- Task: carry a robot's head, about 1 kg, on the servo that turns it ±20°.
- Datum: the servo horn's face, on its axis, z up.
- Horn: 6 mm pilot, and four M2.5 threads on a 14 mm circle. The servo below it is 34 mm across.
- Head: a flat 3 mm sheet frame rests at z = 33, with a 20 mm cable hole on the axis.
- Three cables of 2.4 mm come down through that hole and must go on behind the servo's body.
- A fixed collar leaves a round space 59 mm across.
- Servo peak torque: 5 N m.
- 500 a year.

The space is round and so is the horn, so the neck is a turned cup: 54 mm across, 33 mm high, with a 4 mm floor on the horn. It clears the collar by 2.5 mm at any angle.

Its 34 mm bore lets a key reach the four M2.5 screws from above. The wall is 10 mm thick, which leaves room for four M3 threads in its top, on a 44 mm circle. The head frame is screwed down there, well outside its cable hole.

The cables need a way past the servo. A slot 9 mm wide is milled through the floor and up the inside of the wall, and takes the three side by side. It reaches 24.5 mm from the axis, well past the servo's 17 mm radius, and leaves 2.5 mm of wall, so the outside stays closed.

With 1 kg and 5 N m, 6061-T6 is ample. It is anodised black.

The model, in build123d:

```python
"""Neck."""

import math
from build123d import *

HEAD_RISE = 77
NECK_R = 27
PITCH = {2: 0.4, 2.5: 0.45, 3: 0.5, 4: 0.7, 5: 0.8}
CLEARANCE = {2: 2.2, 2.5: 2.9, 3: 3.4, 4: 4.5, 5: 5.5}
SERVO_PILOT = 6
SERVO_HORN_R = 7
SERVO_ANGLES = (45, 135, 225, 315)
NECK_FLOOR = 4
HEAD_FLOOR = -44
FROM_BASE = (Align.CENTER, Align.CENTER, Align.MIN)
CUT = Mode.SUBTRACT


def sin(degrees):
    return math.sin(math.radians(degrees))


def cos(degrees):
    return math.cos(math.radians(degrees))


def polar(r, angle, centre=(0, 0)):
    return centre[0] + r * cos(angle), centre[1] + r * sin(angle)


def circle_of(r, angles, z=0):
    return [Pos(*polar(r, a), z) for a in angles]


def belt(circles, grow=0):
    """The outline of a band drawn anticlockwise round circles (x, y, r); a negative r is a hollow, 0 a corner."""
    wheels = [(Vector(x, y), r + grow) for x, y, r in circles]
    runs = []
    for (a, ra), (b, rb) in zip(wheels, wheels[1:] + wheels[:1]):
        out = (b - a).normalized().rotate(Axis.Z, -math.degrees(math.acos((ra - rb) / (b - a).length)))
        runs.append((a + out * ra, b + out * rb))
    edges = []
    for (start, end), (onward, _) in zip(runs, runs[1:] + runs[:1]):
        edges.append(Edge.make_line(start, end))
        if (onward - end).length > 1e-6:
            edges.append(Edge.make_tangent_arc(end, end - start, onward))
    return Face(Wire(edges))


def slab(circles, z0, z1, mode=Mode.ADD, at=Pos()):
    """Extrudes an outline from z0 to z1."""
    extrude(belt(circles).moved(at * Pos(0, 0, z0)), amount=z1 - z0, dir=Plane(at).z_dir, mode=mode)


def rounds(spots, d, z0, z1, mode=Mode.ADD):
    """A cylinder from z0 to z1 at each place."""
    with Locations(*[spot * Pos(0, 0, z0) for spot in spots]):
        Cylinder(d / 2, z1 - z0, align=FROM_BASE, mode=mode)


def drilled(spots, d, depth):
    rounds(spots, d, -depth, 0, CUT)


def tapped(spots, m, depth):
    """Blind threads, with the tap drill's run-on below them."""
    drilled(spots, m, depth)
    drilled(spots, m - PITCH[m], depth + 2 * PITCH[m])


def turned(points, mode=Mode.ADD, at=Pos()):
    """Revolves a half section of points (r, z) about z; a third number chamfers that corner."""
    outline = []
    for before, here, after in zip(points[-1:] + points[:-1], points, points[1:] + points[:1]):
        a, p, b = (Vector(q[0], 0, q[1]) for q in (before, here, after))
        outline += [p + (q - p).normalized() * here[2] for q in (a, b)] if len(here) > 2 else [p]
    revolve(Face(Wire.make_polygon(outline)).moved(at), Axis.Z.located(at), mode=mode)


def horn_spots(z=0):
    return circle_of(SERVO_HORN_R, SERVO_ANGLES, z)


NECK_HEIGHT = HEAD_RISE + HEAD_FLOOR
NECK_SPOTS = circle_of(NECK_R - 5, SERVO_ANGLES, NECK_HEIGHT)

with BuildPart() as neck:
    turned([(SERVO_PILOT / 2, 0, 0.3), (NECK_R, 0, 0.5), (NECK_R, NECK_HEIGHT, 0.5), (NECK_R - 10, NECK_HEIGHT, 0.5), (NECK_R - 10, NECK_FLOOR), (SERVO_PILOT / 2, NECK_FLOOR)])
    rounds(horn_spots(), CLEARANCE[2.5], 0, NECK_FLOOR, CUT)
    slab([(7 - NECK_R, 0, 4.5), (11 - NECK_R, 0, 4.5)], 0, NECK_HEIGHT, CUT)  # for the head's cables
    tapped(NECK_SPOTS, 3, 7)

result = neck.part
```
